Motor leads come out of a flat on a servo's shell and need a splash-proof hood that turns them toward their cable gland. Datum: the flat, z = 0, with x up and y toward the drive end. Three 2.7 mm leads emerge at (0, -11). A fourth comes from an earth lug at (7.8, -7.8), whose screw stands 6.1 mm high. No lead may bend tighter than 8.5 mm radius. All four leave through an M16 × 1.5 gland, 19 mm across flats with 7 mm of thread, pointing down and toward the drive end at 45 degrees. The shell is anodised and has M3 threads at (14, 14), (14, -14) and (-14, -14), each with a spot left bare round its mouth. A 1.5 mm nitrile gasket lies under the hood and should be squeezed by a fifth. The hood must be earthed to the shell. Stay within x = ±27 and z = 35. Carts get knocked about. Yearly number: 400.

A casting die would not repay itself at 400 a year. I mill the hood from a block of 6061-T6 and drill the gland hole in a jig.

The body is 36 mm square and 28.5 mm high, with 2.5 mm side walls and 21.5 mm of height inside for the leads' bends. A 24 mm wide boss stands out across one corner and gives the gland a flat seat and 7 mm of wall for its thread.

Three screws go down through posts in the other corners. Their heads sit in open notches 4.5 mm deep, where a knock is less likely to reach them. The 7 mm roof still has 2.5 mm under the notches. Each post ends in a foot that stands out 1.2 mm. The feet stop the gasket's squeeze at a fifth and, left bare of anodising, earth the hood.

The model, in CadQuery:

```python
"""Terminal box. A hood that turns the power leads toward their gland; they have no joint under it.
Here z = 0 is the hood's underside, 1.2 above the shell's flat; the feet reach down to the flat."""

import math
import cadquery as cq


def polar(radius, angle, centre=(0, 0)):
    return centre[0] + radius * math.cos(math.radians(angle)), centre[1] + radius * math.sin(math.radians(angle))


LEAD = 0.5
CLEAR = {3: 3.4, 4: 4.5, 5: 5.5, 6: 6.6}
NOTCH_R = 6
BOX_W = 36
BOX_H = 28.5
BOX_CORNER_R = 3
BOX_SCREWS = [(14, 14), (14, -14), (-14, -14)]
BOX_NOTCH_W = 7.5
BOX_NOTCH_DEPTH = 4.5
BOX_FOOT_D = 5.5
BOX_FOOT_H = 1.2
BOX_BOSS_ANGLE, BOX_BOSS_REACH, BOX_BOSS_W, BOX_GLAND_Z = 135, 22, 24, 13
BOX_WALL, BOX_BOSS_WALL, BOX_ROOF, BOX_POST_D, BOX_ROOM_R = 2.5, 7, 7, 8.5, 3.5
GLAND_THREAD = 16


def boss_point(reach, aside):
    return polar(aside, BOX_BOSS_ANGLE + 90, polar(reach, BOX_BOSS_ANGLE))


BOX_HALF = BOX_W / 2
BOSS_ROOT = BOX_HALF * math.sqrt(2) - BOX_BOSS_W / 2  # where the gland's boss leaves the box's sides
BOX_OUTLINE = [
    (-BOX_HALF, -BOX_HALF), (BOX_HALF, -BOX_HALF), (BOX_HALF, BOX_HALF),
    boss_point(BOSS_ROOT, -BOX_BOSS_W / 2), boss_point(BOX_BOSS_REACH, -BOX_BOSS_W / 2),
    boss_point(BOX_BOSS_REACH, BOX_BOSS_W / 2), boss_point(BOSS_ROOT, BOX_BOSS_W / 2)]
ROOM = BOX_HALF - BOX_WALL
ROOM_CUT = (BOX_BOSS_REACH - BOX_BOSS_WALL) * math.sqrt(2) - ROOM
BOX_GLAND = cq.Plane(origin=(*boss_point(BOX_BOSS_REACH, 0), BOX_GLAND_Z), xDir=(0, 0, -1),
                     normal=(*polar(1, BOX_BOSS_ANGLE), 0))


def box_room():
    height = BOX_H - BOX_ROOF
    posts = cq.Workplane("XY").pushPoints(BOX_SCREWS).circle(BOX_POST_D / 2).extrude(height)
    return (
        cq.Workplane("XY")
        .polyline([(-ROOM, -ROOM), (ROOM, -ROOM), (ROOM, ROOM), (-ROOM_CUT, ROOM), (-ROOM, ROOM_CUT)]).close()
        .extrude(height)
        .cut(posts)
        .edges("|Z").fillet(BOX_ROOM_R)
    )


# the screw heads sit in open corners
notches = (
    cq.Workplane("XY", origin=(0, 0, BOX_H))
    .pushPoints([(x * (1 + BOX_NOTCH_W / 2 / abs(x)), y * (1 + BOX_NOTCH_W / 2 / abs(y))) for x, y in BOX_SCREWS])
    .rect(2 * BOX_NOTCH_W, 2 * BOX_NOTCH_W)
    .extrude(-BOX_NOTCH_DEPTH)
    .edges("|Z").fillet(BOX_NOTCH_W / 2)
)
feet = cq.Workplane("XY").pushPoints(BOX_SCREWS).circle(BOX_FOOT_D / 2).extrude(-BOX_FOOT_H)
screw_holes = (
    cq.Workplane("XY", origin=(0, 0, BOX_H))
    .pushPoints(BOX_SCREWS)
    .circle(CLEAR[3] / 2)
    .extrude(-(BOX_H + BOX_FOOT_H))
)
gland_hole = cq.Workplane(BOX_GLAND).circle(GLAND_THREAD / 2).extrude(-(BOX_BOSS_WALL + 4))

box = (
    cq.Workplane("XY")
    .polyline(BOX_OUTLINE).close()
    .extrude(BOX_H)
    .edges("|Z").edges(">>(-1, 1, 0)[-2]").fillet(NOTCH_R)
    .edges("|Z").edges(">>(-1, 1, 0)").fillet(1)
    .edges("|Z").edges(">X or <Y").fillet(BOX_CORNER_R)
    .faces(">Z").edges().chamfer(LEAD)
    .cut(box_room())
    .cut(notches)
    .union(feet)
    .cut(screw_holes)
    .cut(gland_hole)
)

result = box
```
